A telehandler's 35 mm locking pin passes through an eye in each of two 25 mm steel uprights and keeps the attachment from swinging off the boom. The pin rattles in mud and grit, and we want more length for it to bear on at each eye. Design the piece that adds it on the upright's inner face.

Measured from the eye's centre, the upright's front edge is 48 mm forward. Its rear edge is 57 mm back from 15 mm above the centre upward, and slants in to 17 mm back at 75 mm below. The coupler's side plate runs 15 mm from the upright's inner face and must not rub. If the pin alone holds the rated load, each eye takes about 30 kN. The eyes of both uprights have to line up. Quantity: 600 a year.

With 15 mm to the coupler's plate, I take 10 mm and leave 5 mm running room. The pin then bears on 35 mm of steel instead of 25: 30 kN over 35 x 35 mm is about 24 MPa, against 34 on the upright alone, which should slow the wear.

It is an 80 x 80 mm piece of S355 plate, laser cut and fillet welded to the upright. The front edge is flush with the upright's. The eye sits 32 mm from the back and top edges, so at least 14 mm of steel surrounds it. A square lower rear corner would hang over the upright's slanting edge; a 30 mm radius brings it inside and leaves land for the weld. The lower front corner has the same radius, and the upper ones 10 mm.

The finished eye is 36 mm. I have it cut undersize and drilled through both uprights after welding, since welding would pull separately finished holes out of line.

CAD program (CadQuery, mm):

```python
"""Lock boss."""

import cadquery as cq

UPRIGHT_FRONT = 87
LOCK_AT, LOCK_D = (135, 310), 36  # both eyes are drilled in line after welding
BOSS_T, BOSS_UP, BOSS_DOWN, BOSS_BACK, BOSS_R = 10, 32, 48, 32, 30
eye = LOCK_D

front = UPRIGHT_FRONT - LOCK_AT[0]
boss = (
    cq.Workplane("XY")
    .polyline([(front, -BOSS_DOWN), (BOSS_BACK, -BOSS_DOWN), (BOSS_BACK, BOSS_UP), (front, BOSS_UP)])
    .close()
    .extrude(BOSS_T)
    .edges("|Z").edges("<Y").fillet(BOSS_R)
    .edges("|Z").edges(">Y").fillet(BOSS_T)
    .faces(">Z").workplane(origin=(0, 0, 0))
    .hole(eye)
)

result = boss
```
